All the liquid of a spray tank leaves through a neck in its floor. We need the part that closes this neck and carries the shut-off cock.

- Neck, pointing down: 54 mm thread, 3 mm pitch, from 2 to 16 mm behind its mouth; sealing bead on a 42 mm circle; 36 mm bore.
- Neck gasket: 56 × 36 × 2 mm, to be held captive.
- Cock: M20 stub, with a 36 mm flange outside on a 30 × 20 × 2 mm gasket. A back nut, 26 mm across flats and 8 mm high, sits inside.
- 425 mm of liquid stands above it; in a 3 g landing that is 12.5 kPa.
- Comes off by hand for cleaning, cock included.
- Crop chemicals, dirt thrown up from below.
- Plastic threads are lathe-cut here.
- 500 a year.

Two joints must seal here, one to the neck and one to the cock, so the cap's floor is a plain flat disc, 2.8 mm thick. A 20.4 mm hole in its middle takes the M20 stub. The cock's gasket bears on the outside, and the back nut on the inside. The nut is 30 mm over its corners and turns freely within the 36 mm gasket and the neck's bore.

The cap is moulded in PP, which stands the chemicals. Its bore is left with stock, and the 54 mm thread is cut on the lathe. A 56 mm groove behind the thread keeps the neck's gasket in the cap when it is unscrewed.

At 12.5 kPa the liquid pushes with about 17 N on the 42 mm circle, which 10 mm of thread carries easily. Sixteen ribs on the skirt let a hand undo it from below.

The part in CadQuery (millimetres):

```python
"""Outlet cap, drawn with its closed end up; on the tank, z points down."""

import cadquery as cq

SMALL_NECK = 54
CAP_H, CAP_WALL, GASKET_T = 18, 2.8, 2
GASKET_GROOVE, GASKET_LIP = 2.25, 1  # the gasket is wider than the thread, and snaps into a groove behind it

GASKET_SQUEEZED = GASKET_T * 0.85


def cap_skin(neck_d, ribs):
    """A screw cap, solid, with grip ribs; z = 0 is the neck's mouth."""
    top, r = GASKET_SQUEEZED + CAP_WALL, neck_d / 2 + CAP_WALL
    body = (
        cq.Workplane("XZ")
        .polyline([(0, top - CAP_H), (r + 0.3, top - CAP_H), (r, top), (0, top)])
        .close()
        .revolve(360, (0, 0), (0, 1))
        .faces(">Z")
        .edges("%CIRCLE")
        .fillet(2.5)
    )
    rib = cq.Solid.makeCone(2.2, 1.6, CAP_H - 3)
    grip = (
        cq.Workplane("XY", origin=(0, 0, top - CAP_H))
        .polarArray(r - 0.9, 0, 360, ribs)
        .eachpoint(lambda loc: rib.moved(loc), useLocalCoordinates=True)
    )
    return body.union(grip)


def screw_cap(neck_d, ribs, port):
    seat = cq.Workplane("XY", origin=(0, 0, GASKET_SQUEEZED))
    return (
        cap_skin(neck_d, ribs)
        .cut(seat.circle(neck_d / 2).extrude(-CAP_H))
        .cut(seat.circle(neck_d / 2 + GASKET_LIP).extrude(-GASKET_GROOVE))
        .cut(cq.Workplane("XY").circle(port / 2).extrude(CAP_H))
    )


OUTLET_NECK = 20
OUTLET_CAP = (SMALL_NECK, 16, OUTLET_NECK + 0.4)

result = screw_cap(*OUTLET_CAP)
```
